A drone's motor turns its propeller through an outer rotor. Design the shell that joins the magnets to the shaft and propeller. Depths in mm are below the propeller's seating face.

- Magnet ring: 103.94 outside diameter, from 12 to 33 deep.
- Stator inside it: 96 across, its coils' top at 12.
- Shaft: 12.04, pressed in from above; a spacer, 16 across, meets the shell at 8.5.
- Propeller holder: four M4 on a 31 mm circle, 45° off the blade line. Two 14 mm bosses on that line, 32 from the axis, reach 8 deep.
- A fixed ring, 102.4 across, lies 34.5 to 36 deep; the shell must surround it.
- 8 N m peak, 4,200 rpm, 170 N of lift taken by the shaft.
- The coils need cooling air.

Quantity: 2,000 a year.

Runout matters at 4,200 rpm, so the shell is turned from a solid 6061 slug; only the vents and screw holes are milled.

The skirt is 108 mm outside and 2 mm thick, which gives a 104 mm bore for gluing the magnets. A step at 12 mm depth stops them at the right height. The skirt runs down to 36 mm, round the fixed ring with 0.8 mm of gap.

The lid is 3.5 mm thick and stays 3.5 mm above the coils. In its middle a 44 mm hub rises to the propeller. There the metal is 8.5 mm deep, for the shaft's press fit and the M4 threads.

Eight vents between radii of 23.5 and 45 mm let air through, and two of them take the holder's bosses. The spokes between them are 5 mm wide. At 8 N m each bends with about 0.34 N m on 14.6 mm³, or 23 MPa, and 3.5 mm corners ease the roots.

CAD program (CadQuery, mm):

```python
"""Motor bell: z runs up the rotor's axis, and the propeller's seating face lies at z = 73."""

from math import asin, cos, degrees, radians, sin
import cadquery as cq

BEARING = (12, 28, 8)
STATOR_Z = (43, 59)
BELL_D, BELL_WALL, BELL_Z, BELL_CEILING, BELL_BEVEL = 108, 2, (37, 68), 64.5, 6
HUB_D = 44
HUB_TOP = 73
VENTS, VENT_R, VENT_SPOKE, VENT_CORNER = 8, (23.5, 45), 5, 3.5
HOLDER_PCD = 31
EDGE = 0.5


def polar(r, angle):
    return r * cos(radians(angle)), r * sin(radians(angle))


def bell_blank():
    r, (low, top), magnets = BELL_D / 2, BELL_Z, STATOR_Z[1] + 2
    profile = [(r - BELL_WALL, low), (r, low), (r, top - BELL_BEVEL), (r - BELL_BEVEL, top), (HUB_D / 2, top), (HUB_D / 2, HUB_TOP),
               (BEARING[0] / 2 + EDGE, HUB_TOP), (BEARING[0] / 2, HUB_TOP - EDGE), (BEARING[0] / 2, BELL_CEILING), (r - BELL_BEVEL - 0.5, BELL_CEILING),
               (r - BELL_WALL - 1, magnets + 1), (r - BELL_WALL - 1, magnets), (r - BELL_WALL, magnets)]
    return cq.Workplane("XZ").polyline(profile).close().revolve(360, (0, 0, 0), (0, 1, 0))


def bell_vent():
    """The cutter for the vent on +x, between two parallel-sided spokes."""
    inner, outer = VENT_R
    a_in, a_out = [180 / VENTS - degrees(asin(VENT_SPOKE / 2 / r)) for r in VENT_R]
    return (
        cq.Workplane("XY", origin=(0, 0, BELL_CEILING - 1))
        .moveTo(*polar(inner, -a_in))
        .lineTo(*polar(outer, -a_out))
        .threePointArc((outer, 0), polar(outer, a_out))
        .lineTo(*polar(inner, a_in))
        .threePointArc((inner, 0), polar(inner, -a_in))
        .close()
        .extrude(6)
        .edges("|Z")
        .fillet(VENT_CORNER)
    )


bell = bell_blank()
vent = bell_vent()
for k in range(VENTS):
    bell = bell.cut(vent.rotate((0, 0, 0), (0, 0, 1), k * 360 / VENTS))

result = (
    bell.faces(">Z")
    .workplane(origin=(0, 0, HUB_TOP))
    .polarArray(HOLDER_PCD / 2, 45, 360, 4)
    .hole(4, HUB_TOP - BELL_CEILING)
)
```
